A prosthetic thumb has two hinges and one drive. This part makes the second hinge follow the first. Side view from the first hinge, x along the thumb, z toward its pad:
- Second hinge at x 25.5, z 0.
- Pin on the fixed side: 2 mm, x 4.2, z −3.5. Pin on the thumb's tip: 2 mm, x 26.5, z 5.4. Both are fixed in their plastic parts.
- The first hinge turns 60°; the tip must turn another 60°.
- Round bearings of 5.8 mm diameter sit on both hinges, in the same plane as this part.
- Room across: 2.0 mm between two plastic faces.
- The tip holds 0.3 kg, 21 mm beyond the second hinge.
- 50 a year.

The pins lie on opposite sides of the line between the hinges, so a plain bar from one to the other turns the tip the right way. With 24.0 mm between its holes, it gives 60° at the tip for 60° at the first hinge.

The load is small: 3 N × 21 mm over a lever of 4.7 mm is about 13 N. Room sets the width. At both ends of travel the bar's centre line comes within 4.7 mm of a hinge, and the bearing there takes 2.9. A bar 2.8 mm wide leaves nearly 0.4 mm; one of 3.6 mm would touch.

It is laser-cut from 1.5 mm stainless 304, which leaves 0.25 mm on each side of the 2 mm gap. Eyes of 4.4 mm diameter surround holes reamed to 2.1 mm, so it runs free on both pins.

The model, in build123d:

```python
"""Thumb coupler, drawn flat: origin at the first hinge, x along the thumb, y toward its pad (z in the side view)."""

import math
from build123d import *

CUT = Mode.SUBTRACT
PIN_FREE = 2.1
SHEET = 1.5
COUPLER_WIDTH = 2.8
COUPLER_EYE = 2.2
THUMB_JOINT = (25.5, 0)
THUMB_BASE_CRANK = (5.5, -40)
THUMB_TIP_CRANK = (5.5, 80)


def polar(centre, radius, angle):
    return (centre[0] + radius * math.cos(math.radians(angle)), centre[1] + radius * math.sin(math.radians(angle)))


THUMB_BASE_PIN = polar((0, 0), *THUMB_BASE_CRANK)
THUMB_TIP_PIN = polar(THUMB_JOINT, *THUMB_TIP_CRANK)


def strap(points, width, eyes=(), holes=()):
    """A bar through the points, with an eye (radius) and a hole (diameter) at each end."""
    with BuildSketch(mode=Mode.PRIVATE) as shape:
        with BuildLine() as centre:
            FilletPolyline(*points, radius=width) if len(points) > 2 else Line(*points)
        trace(centre.line, width)
        for end, radius in zip((points[0], points[-1]), eyes):
            with Locations(end):
                Circle(radius)
        for end, d in zip((points[0], points[-1]), holes):
            with Locations(end):
                Circle(d / 2, mode=CUT)
    return shape.face()


face = strap([THUMB_BASE_PIN, THUMB_TIP_PIN], COUPLER_WIDTH, (COUPLER_EYE,) * 2, (PIN_FREE,) * 2)
thickness = SHEET

with BuildPart() as part:
    with BuildSketch():
        add(face)
    extrude(amount=thickness)

result = part.part
```
